This is the front left corner post of an indoor battery cabinet, 1,000 a year, standing on a 3 mm deck over a levelling foot and reaching the top frame 1,887 mm higher. Measured inward from the cabinet's side, back from the post's front face and up from the deck: the M12 foot is at 20 in, 30 back, is turned from above with a hexagon key, and has an 18.5 mm clip that needs a stop above the deck; M5 hinge screws enter nut plates behind the front 20 in, at 55, 95, 1,821 and 1,861 up; M8 bolts to the next cabinet pass the side 30 back, at 293.5 and 1,593.5 up. Three braces 80 high butt on the rear face, 60 back, at 521, 1,081 and 1,641; the battery bay starts 38 in. On uneven floors the foot carries 6.9 kN, and the door may bear 200 N.

A key has to reach the foot from above, so the post can't be a closed tube. I make it a channel, 36 × 60 in 2.5 mm S235, open toward the bay. Lips of 12 stiffen its free edges and still leave 36 mm between them for the key.

At the bottom a sole, 34 wide, is folded in from the back. It doubles the deck over the foot and gives the foot's clip its stop; a 14 mm hole passes the stud. Even if all 6.9 kN went up the post, 324 mm² at the sole's root would see 21 MPa.

The hinge holes are 6 mm, clear of the M5 screws, which find their threads in thicker plates behind; 2.5 mm of sheet would hold only three turns. The 9 mm holes in the back are for the M8 bolts. The blank is punched, then bent in the order lips, legs, sole. It is welded into the frame and powder coated.

CAD program (CadQuery, mm):

```python
"""Hinge post. x = 0 is the cabinet's side, with the bay toward -x; y = 30 is the front face; z = 0 is half way up, 943.5 above the deck.
DECK, POST_TOP and HINGE_Z are heights above the floor."""

import cadquery as cq

WIDTH = 600
HALF = WIDTH / 2
DECK = 79
POST_W, POST_D, POST_LIP, POST_SOLE, POST_T = 36, 60, 12, 34, 2.5
POST_TOP = 1966
POST_MID = (DECK + POST_TOP) / 2
NUT_PITCH = 40
BAYING_Z = (-650, 650)  # M8 bolts through the posts join the cabinet to the UPS
FOOT_X = 280
HINGE_Z = (150, 1916)
HINGE_SCREW_X = -280
HINGE_EYE = 8
HINGE_SCREWS = [(HINGE_EYE + s * NUT_PITCH) / 2 for s in (1, -1)]  # one above the eye and one below share its load

holes = [(-HINGE_SCREW_X - HALF, z + dz - POST_MID) for z in HINGE_Z for dz in HINGE_SCREWS]
d = 6

y, bottom, root = POST_D / 2, DECK - POST_MID, DECK - POST_MID + 3 * POST_T
height = POST_TOP - DECK

# lipped channel, open toward -x
column = (
    cq.Workplane("XY", origin=(-POST_W / 2, 0, 0))
    .box(POST_W, POST_D, height)
    .edges("|Z")
    .fillet(2 * POST_T)
    .faces("|Z")
    .shell(-POST_T)
)
mouth = cq.Workplane("XY", origin=(-POST_W, 0, 0)).box(2 * POST_T, POST_D - 2 * POST_LIP, height)
column = column.cut(mouth)

# bend reliefs
reliefs = cq.Workplane("XY", origin=(-POST_T / 2, 0, (bottom + root) / 2)).box(POST_T, POST_SOLE + 10, root - bottom)
column = column.cut(reliefs)

# sole, folded in from the web
sole = (
    cq.Workplane("XZ")
    .moveTo(2 * POST_T - POST_W, bottom)
    .lineTo(-2 * POST_T, bottom)
    .tangentArcPoint((0, bottom + 2 * POST_T), relative=False)
    .lineTo(0, root)
    .lineTo(-POST_T, root)
    .lineTo(-POST_T, bottom + 2 * POST_T)
    .tangentArcPoint((-2 * POST_T, bottom + POST_T), relative=False)
    .lineTo(2 * POST_T - POST_W, bottom + POST_T)
    .close()
    .extrude(POST_SOLE / 2, both=True)
)
column = column.union(sole)

# foot, hinge and baying holes
column = column.cut(
    cq.Workplane("XY", origin=(FOOT_X - HALF, 0, bottom)).circle(14 / 2).extrude(POST_T)
)
column = column.cut(
    cq.Workplane("XZ", origin=(0, y, 0)).pushPoints(holes).circle(d / 2).extrude(POST_T)
)
column = column.cut(
    cq.Workplane("YZ").pushPoints([(0, z) for z in BAYING_Z]).circle(9 / 2).extrude(-POST_T)
)

result = column
```
